Top cover of a palm-sized quadcopter; it carries the camera and a video board. Origin: middle of the duct rims' plane, z up, nose toward -y.

- Ducts: axes (±23.7, ±23.7), lips 37.6 mm across, bead radius 0.55, tops at z 0. Propellers turn inside.
- Frame pegs at y 0: 1.5 wide, tops at z -2.9, tips at x ±23.4, square catch facing down at z -3.6. Below it the flank slopes inward, through x ±22.72 at z -4.5.
- Camera: 17.6 wide, axis at z 16, level to 30 degrees up, sweep radius 10. Rear face 5.1 behind the axis, underside 7.5 below. Its 3.2 mm spigots end at x ±9.5; friction rings need faces at x ±9.2. Pivot screws: shoulder 2 x 1.2, head 3.8 x 0.7.
- Video board: underside z 0.4, 0.8 thick, screws 1.4 x 5 at (±8.2, -7.4).
- Camera plug, 4 x 1.9, passes down.

A finger pushes the camera at z 22.5 with 20 N, forward or sideways. Removable by hand. 100,000 yearly.

The cover takes knocks and needs springy tabs, so it is injection moulded in PC with a 1.1 mm wall. It pulls upward, with slides for the ears' recesses and the tabs.

Its four scallops are hollowed to the duct lips, which locate it all round. A wing each side ends in a tab with a 1.6 mm slot for the peg. The slot's sill sits 0.12 mm inside the peg's sloping flank, so the sprung tab draws the cover down.

The ears are 2.4 x 7.4 mm where they meet the crown. One alone, pushed sideways 8.5 mm up, sees 170/7.1 = 24 MPa. An open-topped saddle in each ear receives the spigot, and a 0.7 mm deep keyhole sinks the screw's head.

A trough of 10.7 mm radius clears the camera's sweep. Posts behind the camera stop it at level, and ramps under it stop it when tilted. A 5.6 mm wide window passes the plug. Two bosses take the board's screws.

CAD program (CadQuery, mm):

```python
"""Canopy."""

from math import cos, hypot, radians, sin, sqrt, tan
import cadquery as cq

SPAN = 85
PITCH = 47.4  # rotor to rotor
ARM = PITCH / 2
PIVOT_Z = 16  # tilt axis above the rims
CAM_D = 10.2
CAM_H = 15
DRAFT = 0.7
SLOPE = tan(radians(DRAFT))
CORNERS = [(1, -1), (-1, -1), (-1, 1), (1, 1)]  # front left, front right, rear right, rear left
LIP_R = SPAN / 2 - ARM
BEAD_R = 0.55
BOSS_D = 3.4
LEAD_IN = 0.3
PILOT_PC = 1.2
BOARD_SCREW_L = 5
SHOULDER_D = 2
SHOULDER_L = 1.2
WALL = 1.1
CROWN = [(-24.8, 1.1), (-22.8, 3), (-20.2, 4.5), (-17.5, 5.6), (-14.5, 6.5), (-11.5, 7.1), (-7.5, 7.6), (0, 7.9),
         (8, 8), (13, 7.8), (16.5, 7.4), (19.3, 6.6), (22, 4.7), (24.2, 1.5)]  # side view: y, z
FLANK_X, FLANK_R, FLANK_LEAN = 16.9, 42, 0.85  # each flank is part of a cone
SCALLOP_R, SCALLOP_LEAN = 17.55, 0.02
DISH, DISH_BEVEL, DISH_LAND, DISH_END = 0.4, 1, 0.15, 19.5
VENT_W, VENT_L = 8.6, 0.7
GRIP_COUNT, GRIP_PITCH, GRIP_W, GRIP_Y = 9, 1.05, 0.6, (15, 18.5)
WING_X, WING_GAP, TAB_T, TAB_BOTTOM = 23.2, 0.35, 1.1, -5.6
COVE = 1.2
RIM_SEAT = 0.2  # the scallops' lower edges are hollowed to the lips, which locate the canopy all round
PEG_W = 1.5
SLOT_W, SLOT_TOP, SLOT_BOTTOM = PEG_W + 0.1, -2.7, -4.5
CATCH_X = 22.6
TROUGH_R = 10.7
EAR_IN, EAR_OUT, EAR_W, EAR_ROOT = 9.2, 11.4, 7.2, 4
KEYHOLE_D, KEYHOLE_W, EAR_WEB = 4.2, 3.2, 1.5
PIVOT_HOLE = SHOULDER_D + 0.2
EAR_LEAD_IN = (1.1, 0.4)  # round the inner edge of each ear
TILT = 30
TILT_STOP_X, TILT_STOP_T, TILT_POST_L = 7.1, 1.2, 3.6
LEAD_WINDOW_W = 5.6
LEAD_WINDOW_Y = -3
RING_BORE = 3
SPIGOT_D, SADDLE_PLAY = RING_BORE + 0.2, 0.1  # the spigot stretches the ring, and lands in a saddle in the ear
SPIGOT_X = EAR_IN + EAR_WEB - SHOULDER_L
PCB_T = 0.8
VIDEO_Z, VIDEO_BOSSES = 0.4, [(side * 8.2, -7.4) for side in (1, -1)]
VIDEO_PILOT_L = BOARD_SCREW_L - PCB_T + 0.55


def post(diameter, z_wide, z_narrow, at=(0, 0)):
    """A round boss or core pin that tapers by the draft toward z_narrow."""
    way = 1 if z_narrow > z_wide else -1
    height = abs(z_narrow - z_wide)
    return cq.Solid.makeCone(diameter / 2, diameter / 2 - height * SLOPE, height, cq.Vector(*at, z_wide), cq.Vector(0, 0, way))


def pilot(diameter, mouth, depth):
    """A screw's pilot hole with its lead-in."""
    r = diameter / 2
    return (
        cq.Workplane("XZ", origin=mouth)
        .polyline([(0, 0), (r + 0.15, 0), (r, LEAD_IN), (r, depth), (0, depth)])
        .close()
        .revolve(360, (0, 0, 0), (0, 1, 0))
    )


crown_line = cq.Edge.makeSpline([cq.Vector(0, y, z) for y, z in CROWN])


def crown_z(y):
    low, high = 0, 1
    for _ in range(24):
        mid = (low + high) / 2
        low, high = (mid, high) if crown_line.positionAt(mid).y < y else (low, mid)
    return crown_line.positionAt(low).z


def crown_half_width(y):
    """Where the crown meets a flank or a scallop."""
    z = crown_z(y)
    flank = FLANK_X - FLANK_R + sqrt((FLANK_R - FLANK_LEAN * z) ** 2 - y * y)
    scallop = (SCALLOP_R + SCALLOP_LEAN * z) ** 2 - (ARM - abs(y)) ** 2
    return min(flank, ARM - sqrt(scallop)) if scallop > 0 else flank


def canopy_body(wall=0):
    """The canopy's outer body; with a wall, the room inside it."""
    line = CROWN
    if wall:
        drop = wall + DISH
        spots = [(crown_line.positionAt(k / 16), crown_line.tangentAt(k / 16)) for k in range(17)]
        line = [(p.y + drop * t.z, p.z - drop * t.y) for p, t in spots]
    base = -2 if wall else -RIM_SEAT
    foot_r = FLANK_R - wall * hypot(1, FLANK_LEAN)
    body = (
        cq.Workplane("YZ")
        .spline(line)
        .lineTo(line[-1][0] + 0.05, base)
        .lineTo(line[0][0] - 0.05, base)
        .close()
        .extrude(FLANK_X + 3, both=True)
    )
    flank = cq.Solid.makeCone(foot_r + 3 * FLANK_LEAN, foot_r - 10 * FLANK_LEAN, 13)
    for side in (1, -1):
        body = body.intersect(flank.moved(cq.Location((side * (FLANK_X - FLANK_R), 0, -3), (0, 0, 1), 90 + side * 90)))
    scallop = cq.Solid.makeCone(SCALLOP_R + wall - 3 * SCALLOP_LEAN, SCALLOP_R + wall + 10 * SCALLOP_LEAN, 13)
    for sx, sy in CORNERS:
        body = body.cut(scallop.moved(cq.Location((sx * ARM, sy * ARM, -3), (0, 0, 1), 90 - sx * 90)))
    return body


def lip_beads():
    bead = cq.Solid.makeTorus(LIP_R - BEAD_R, BEAD_R)
    return [bead.moved(cq.Location((sx * ARM, sy * ARM, -BEAD_R), (0, 0, 1), 90 - sx * 90)) for sx, sy in CORNERS]


def trough(radius, half_width):
    """The hollow under the camera, round about the tilt axis."""
    return cq.Workplane("YZ", origin=(-half_width, 0, PIVOT_Z)).circle(radius).extrude(2 * half_width)


def canopy_room():
    return canopy_body(WALL).cut(trough(TROUGH_R + WALL, WING_X))


def pivot_recess():
    """Keyhole recess and pivot hole in the left ear."""
    r, half = KEYHOLE_D / 2, KEYHOLE_W / 2
    shoulder = sqrt(r * r - half * half)
    keyhole = (
        cq.Workplane("YZ", origin=(EAR_IN + EAR_WEB, 0, PIVOT_Z))
        .moveTo(-half, EAR_W)
        .lineTo(-half, shoulder)
        .threePointArc((0, -r), (half, shoulder))
        .lineTo(half, EAR_W)
        .close()
        .extrude(3)
    )
    hole = cq.Workplane("YZ", origin=(EAR_IN, 0, PIVOT_Z)).circle(PIVOT_HOLE / 2).extrude(EAR_WEB)
    lead_in = cq.Solid.makeCone(
        PIVOT_HOLE / 2 + LEAD_IN, PIVOT_HOLE / 2, LEAD_IN, cq.Vector(EAR_IN + EAR_WEB, 0, PIVOT_Z), cq.Vector(-1, 0, 0)
    )
    return keyhole.union(hole).union(lead_in)


def ear_entry():
    """Inside the left ear: the lead-in for the friction ring, and the groove that ends in a saddle for the camera's spigot."""
    r, floor = (SPIGOT_D + SADDLE_PLAY) / 2, SPIGOT_X + SADDLE_PLAY
    groove = (
        cq.Workplane("YZ", origin=(EAR_IN - 0.2, 0, PIVOT_Z))
        .moveTo(-r, 0)
        .threePointArc((0, -r), (r, 0))
        .lineTo(r + LEAD_IN, EAR_W)
        .lineTo(-r - LEAD_IN, EAR_W)
        .close()
        .extrude(EAR_WEB)
    )
    reach = EAR_W + 1
    drafted_floor = (
        cq.Workplane("XZ", origin=(floor, 0, PIVOT_Z))
        .polyline([(-2, -reach), (-reach * SLOPE, -reach), (reach * SLOPE, reach), (-2, reach)])
        .close()
        .extrude(EAR_W, both=True)
    )
    (run, depth), rim = EAR_LEAD_IN, EAR_W / 2 + 0.1
    lead_in = (
        cq.Workplane("XY", origin=(0, 0, PIVOT_Z))
        .polyline([(EAR_IN - 0.05, rim - run - 0.15), (EAR_IN + depth, rim), (EAR_IN - 0.05, rim)])
        .close()
        .revolve(180, (0, 0, 0), (1, 0, 0))
    )
    return groove.intersect(drafted_floor).union(lead_in)


def tab_groove():
    """Inside the left tab: the peg's way up to the slot. It leaves a sill with a lead-in under the slot."""
    inside = WING_X - TAB_T - 0.3
    return (
        cq.Workplane("XZ")
        .polyline([(inside, TAB_BOTTOM), (CATCH_X + 0.15, TAB_BOTTOM), (CATCH_X, TAB_BOTTOM + LEAD_IN),
                   (CATCH_X, SLOT_TOP), (inside, SLOT_TOP)])
        .close()
        .extrude(SLOT_W / 2, both=True)
    )


def tab_slot():
    return (
        cq.Workplane("YZ", origin=(CATCH_X, 0, (SLOT_TOP + SLOT_BOTTOM) / 2))
        .rect(SLOT_W, SLOT_TOP - SLOT_BOTTOM)
        .extrude(TAB_T)
    )


def video_pilots():
    return [pilot(PILOT_PC, (*at, VIDEO_Z + PCB_T), VIDEO_PILOT_L) for at in VIDEO_BOSSES]


def under_camera(y, tilt):
    """Where a point of the camera's underside lies, in y and z, at that tilt."""
    z, turn = (CAM_D / 2 - y) * SLOPE - CAM_H / 2, radians(tilt)
    return y * cos(turn) + z * sin(turn), PIVOT_Z + z * cos(turn) - y * sin(turn)


def tilt_stops():
    """The left pair: the camera's rear edge meets a post when level, and its underside a ramp when tilted right up."""
    rear, foot, top = CAM_D / 2, PIVOT_Z - TROUGH_R - 0.3, PIVOT_Z - CAM_H / 2 + 1
    crest, end = (under_camera(rear + past, TILT + 0.5) for past in (-1.8, 2.5))
    ramp = (
        cq.Workplane("YZ", origin=(TILT_STOP_X, 0, 0))
        .polyline([(crest[0] - 0.9, foot), (end[0], foot), end, crest, (crest[0] - 0.6, crest[1])])
        .close()
        .extrude(TILT_STOP_T, both=True)
    )
    rear_post = (
        cq.Workplane("YZ", origin=(TILT_STOP_X, 0, 0))
        .polyline([(rear, foot), (rear + TILT_POST_L, foot), (rear + WALL, top), (rear + 0.05, top)])
        .close()
        .extrude(TILT_STOP_T, both=True)
    )
    drafted = (
        cq.Workplane("XY", origin=(TILT_STOP_X, 0, foot))
        .rect(TILT_STOP_T + 0.1, 2 * TROUGH_R)
        .extrude(PIVOT_Z - foot, taper=DRAFT)
    )
    return ramp.union(rear_post).intersect(drafted).intersect(trough(TROUGH_R + 0.3, WING_X))


def canopy_windows():
    """The window for the camera's lead, and the vent at the tail."""
    return (
        cq.Workplane("XY", origin=(0, 0, 3))
        .moveTo(0, (CAM_D / 2 + LEAD_WINDOW_Y) / 2)
        .rect(LEAD_WINDOW_W, CAM_D / 2 - LEAD_WINDOW_Y)
        .moveTo(0, DISH_END - 0.05 - VENT_L / 2)
        .rect(VENT_W, VENT_L)
        .extrude(5)
    )


def make_canopy():
    sections = []
    stations = [CROWN[0][0] + (DISH_END - CROWN[0][0]) * k / 14 for k in range(15)]
    for y in [stations[0] - 0.3, *stations[1:]]:
        z, w = crown_z(y) - (0.3 if y < CROWN[0][0] else 0), crown_half_width(y) - DISH_LAND
        corners = [(DISH_BEVEL - w, z - DISH), (w - DISH_BEVEL, z - DISH), (w + DISH_BEVEL, z + DISH), (-w - DISH_BEVEL, z + DISH)]
        sections.append(cq.Wire.makePolygon([cq.Vector(px, y, pz) for px, pz in corners], close=True))
    dish = cq.Solid.makeLoft(sections)

    r, spread = EAR_W / 2, (PIVOT_Z - EAR_ROOT) * SLOPE
    top, lean = PIVOT_Z + EAR_W, EAR_W * SLOPE
    ear_side = (
        cq.Workplane("XZ")
        .polyline([(EAR_IN - 1, EAR_ROOT), (EAR_OUT + spread, EAR_ROOT), (EAR_OUT - lean, top), (EAR_IN - 1, top)])
        .close()
        .extrude(EAR_W, both=True)
    )
    ear = (
        cq.Workplane("YZ", origin=(EAR_IN - 1, 0, 0))
        .moveTo(r, PIVOT_Z)
        .threePointArc((0, PIVOT_Z + r), (-r, PIVOT_Z))
        .lineTo(-r - spread, EAR_ROOT)
        .lineTo(r + spread, EAR_ROOT)
        .close()
        .extrude(4)
        .intersect(ear_side)
    )

    # The room between the ears, down to the trough
    low, high = EAR_IN - TROUGH_R * SLOPE, EAR_IN + TROUGH_R * SLOPE
    gap = (
        cq.Workplane("XZ")
        .polyline([(-low, PIVOT_Z - TROUGH_R), (low, PIVOT_Z - TROUGH_R), (high, PIVOT_Z + TROUGH_R), (-high, PIVOT_Z + TROUGH_R)])
        .close()
        .extrude(TROUGH_R + 1, both=True)
        .intersect(trough(TROUGH_R - 0.01, WING_X))
    )

    # Wing, the cove that blends it into the flank, and its tab
    tab_in = WING_X - TAB_T
    wing = (
        cq.Workplane("XZ")
        .polyline([(FLANK_X - 3, -WALL), (tab_in - 0.1, -WALL), (tab_in, TAB_BOTTOM + 0.4), (tab_in + 0.2, TAB_BOTTOM),
                   (WING_X, TAB_BOTTOM), (WING_X, 0), (FLANK_X - 3, 0)])
        .close()
        .extrude(9, both=True)
    )
    up = (FLANK_X - COVE * FLANK_LEAN * 0.7, COVE * 0.7)
    axis_x = FLANK_X - FLANK_R
    cove = (
        cq.Workplane("XZ")
        .moveTo(*up)
        .radiusArc((FLANK_X + COVE, 0), -4 * COVE)
        .lineTo(FLANK_X - 1, 0)
        .lineTo(up[0] - 0.3, up[1] + 0.05)
        .close()
        .revolve(24, (axis_x, 0, 0), (axis_x, 1, 0))
        .rotate((axis_x, 0, 0), (axis_x, 0, 1), -12)
    )
    lips = cq.Workplane("XY").pushPoints([(ARM, ARM), (ARM, -ARM)]).circle(LIP_R + WING_GAP).extrude(10, both=True)
    # The tab springs over the frame's peg; a fingernail under its edge lifts it off again
    wing = wing.union(cove).cut(lips).cut(tab_groove()).cut(tab_slot())

    canopy = canopy_body().cut(dish)
    for bead in lip_beads():
        canopy = canopy.cut(bead)

    # Grip ribs at the tail
    start, end = GRIP_Y
    mid = (start + end) / 2
    ridge = [(start, crown_z(start) - DISH + 0.08), (mid, crown_z(mid) - DISH + 0.22), (end, crown_z(end) - DISH + 0.25)]
    rib = (
        cq.Workplane("YZ")
        .moveTo(*ridge[0])
        .threePointArc(ridge[1], ridge[2])
        .lineTo(end, ridge[2][1] - 0.6)
        .lineTo(start, ridge[0][1] - 0.5)
        .close()
        .extrude(GRIP_W / 2, both=True)
    )
    for k in range(GRIP_COUNT):
        canopy = canopy.union(rib.translate(((k - (GRIP_COUNT - 1) / 2) * GRIP_PITCH, 0, 0)))

    for piece in (ear, wing):
        canopy = canopy.union(piece).union(piece.mirror("YZ"))
    canopy = canopy.cut(gap).cut(canopy_room())
    for cut in (ear_entry(), pivot_recess()):
        canopy = canopy.cut(cut).cut(cut.mirror("YZ"))
    canopy = canopy.cut(canopy_windows())
    stops = tilt_stops()
    canopy = canopy.union(stops).union(stops.mirror("YZ"))

    # Bosses for the video board
    for at in VIDEO_BOSSES:
        canopy = canopy.union(post(BOSS_D, crown_z(at[1]) - DISH - 0.6, VIDEO_Z + PCB_T, at))
    for hole in video_pilots():
        canopy = canopy.cut(hole)
    return canopy


result = make_canopy()
```
